Each tooth of a servo motor's stator is wound separately and needs an insulating end piece at both ends of its steel stack. One shape serves both ends. In mm: x is the distance from the motor's axis, z the height over the stack.

- Steel: tooth 4.6 wide, bore radius 15, tip 0.9 thick at its ends and reaching ±12°, yoke from x = 23.6. A slot 1.6 (across) x 1.0 at x = 25.1 is free for location.
- Film liners 0.25 thick lie on the tooth's flanks and stand 2 out of the stack.
- Coil: 42 turns of 0.56 wire between x = 16.5 and 23.2.
- At the rear end only, two terminal pins, 1 across and 6.5 long, knurled at the foot, at radius 24.5 and ±7.5°, with their feet at z = 2.5. Coil ends are wrapped and soldered on them.
- There, a circuit board rests at z = 7.
- Teeth repeat every 30°; housing bore 53 at the tighter end.
- 310 V, about 120 °C, potted in epoxy; flame class V0.
- 2.4 million a year.

The cap is half a bobbin: it guides the wire round the tooth's end, keeps it off the steel and holds its terminals. It is moulded in PBT-GF30 V0, drawn along the stack, with 0.6° of draft on the walls.

The foot has the steel's own outline and is 2.2 high, so the liners' 2 mm ends stand beside it. Above, the crown widens to 5.1, which covers the tooth and both liners. It is 3 high, with edges rounded to 0.8 for the wire.

Two walls, 5 high, guide the coil between 16.5 and 23.2. The outer one is 2.4 thick, for pin holes 0.99 across and 2.5 deep that grip the pins. It is 12 wide on the coil's side, which leaves about 0.4 to the next cap. In its middle a post 3.8 wide rises to 7 and carries the board, while the lower wall beside it leaves 2 mm for wrapping wire on the pins. The post also holds the coil's fifth and top layer, which reaches about z = 5.7 and so stands 0.7 over the wall.

A tapered peg, 1.5 long, locates the cap in the steel, but doesn't square it. With 0.05 of play all round, so short a peg lets the cap turn by almost 10°, which is 1.6 at the inner wall and would bare the steel's edge to the wire. The winder's nest must hold the cap in line with the tooth until the coil binds it.

The part in CadQuery (millimetres):

```python
"""Tooth cap."""

import math
import cadquery as cq

MOULD_DRAFT = 0.6
WALL = 2
SLOTS, STATOR_BORE = 12, 30
TOOTH_W, TOOTH_NECK, YOKE_FACE, TIP_ANGLE, TIP_T, SLOT_R = 4.6, 16.3, 23.6, 12, 0.9, 0.5
PEG_AT, PEG = 25.1, (1.6, 1)
LINER_T = 0.25
COIL_FROM = 16.5
COIL_TO = 23.2
CAP_H, CAP_WALL_H, CAP_CROWN, CAP_R, CAP_POST, PEG_H = 7, 5, 3, 0.8, 3.8, 1.5
CAP_INNER, CAP_OUTER = (15.3, 7.8), (25.6, 12, 9.6)  # each wall's back, and its widths
PIN_D = 1
PIN_SUNK = 2.5
PIN_GRIP = 0.01
PIN_R = 24.5
PIN_ANGLE = 90 / SLOTS


def lean(height, angle):
    return height * math.tan(math.radians(angle))


def polar(r, angle):
    return r * math.cos(math.radians(angle)), r * math.sin(math.radians(angle))


PINS = [polar(PIN_R, side * PIN_ANGLE) for side in (1, -1)]


def both_sides(side):
    """An outline from the corners on one side of the x axis."""
    return [(x, -y) for x, y in side] + side[::-1]


def make_tooth_cap():
    """A bobbin end. Its foot has the steel's own outline and stands inside the liners' ends; above them it rounds the wire's way
    over the tooth. The outer wall holds the terminal pins, and its post carries the connection board."""
    (inner, inner_w), (back, wide, narrow), foot = CAP_INNER, CAP_OUTER, CAP_CROWN - CAP_R

    inner_wall = (
        cq.Workplane("XY", origin=(0, 0, foot))
        .polyline(both_sides([(inner, inner_w / 2), (COIL_FROM, inner_w / 2)])).close()
        .extrude(CAP_WALL_H - foot, taper=MOULD_DRAFT)
    )
    beside_post = (
        cq.Workplane("XY", origin=(0, 0, CAP_WALL_H))
        .pushPoints([(back, side * (wide + CAP_POST) / 2) for side in (1, -1)])
        .rect(2 * (back - COIL_TO + 1), wide)
        .extrude(CAP_H)
    )
    outer_wall = (
        cq.Workplane("XY", origin=(0, 0, foot))
        .polyline(both_sides([(COIL_TO, wide / 2), (back, narrow / 2)])).close()
        .extrude(CAP_H - foot, taper=MOULD_DRAFT)
        .cut(beside_post)
    )

    half = TOOTH_W / 2 + LINER_T
    dx, dz = polar(CAP_R, 45)
    crown = (
        cq.Workplane("YZ", origin=(COIL_FROM - WALL / 4, 0, 0))
        .moveTo(-half, foot)
        .lineTo(half, foot)
        .threePointArc((half - CAP_R + dx, foot + dz), (half - CAP_R, CAP_CROWN))
        .lineTo(-half + CAP_R, CAP_CROWN)
        .threePointArc((-half + CAP_R - dx, foot + dz), (-half, foot))
        .close()
        .extrude(COIL_TO - COIL_FROM + WALL / 2)
    )

    yoke_y = wide / 2 - (YOKE_FACE - COIL_TO) * (wide - narrow) / 2 / (back - COIL_TO)
    foot_side = [
        (inner, lean(inner, TIP_ANGLE)),
        polar(STATOR_BORE / 2 + TIP_T, TIP_ANGLE),
        (TOOTH_NECK, TOOTH_W / 2),
        (YOKE_FACE, TOOTH_W / 2),
        (YOKE_FACE, yoke_y),
        (back, narrow / 2),
    ]
    base = (
        cq.Workplane("XY")
        .polyline(both_sides(foot_side)).close()
        .extrude(foot)
        .edges("|Z")
        .filter(lambda e: abs(abs(e.Center().y) - TOOTH_W / 2) < 1e-6)
        .fillet(SLOT_R)
    )

    peg = (
        cq.Workplane("XY", origin=(PEG_AT, 0, 0))
        .slot2D(PEG[0] - 0.1, PEG[1] - 0.1, 90)
        .extrude(-PEG_H, taper=5)
    )

    return (
        base.union(inner_wall).union(outer_wall).union(crown).union(peg)
        .copyWorkplane(cq.Workplane("XY", origin=(0, 0, CAP_WALL_H)))
        .pushPoints(PINS)
        .hole(PIN_D - PIN_GRIP, PIN_SUNK)
    )


result = make_tooth_cap()
```
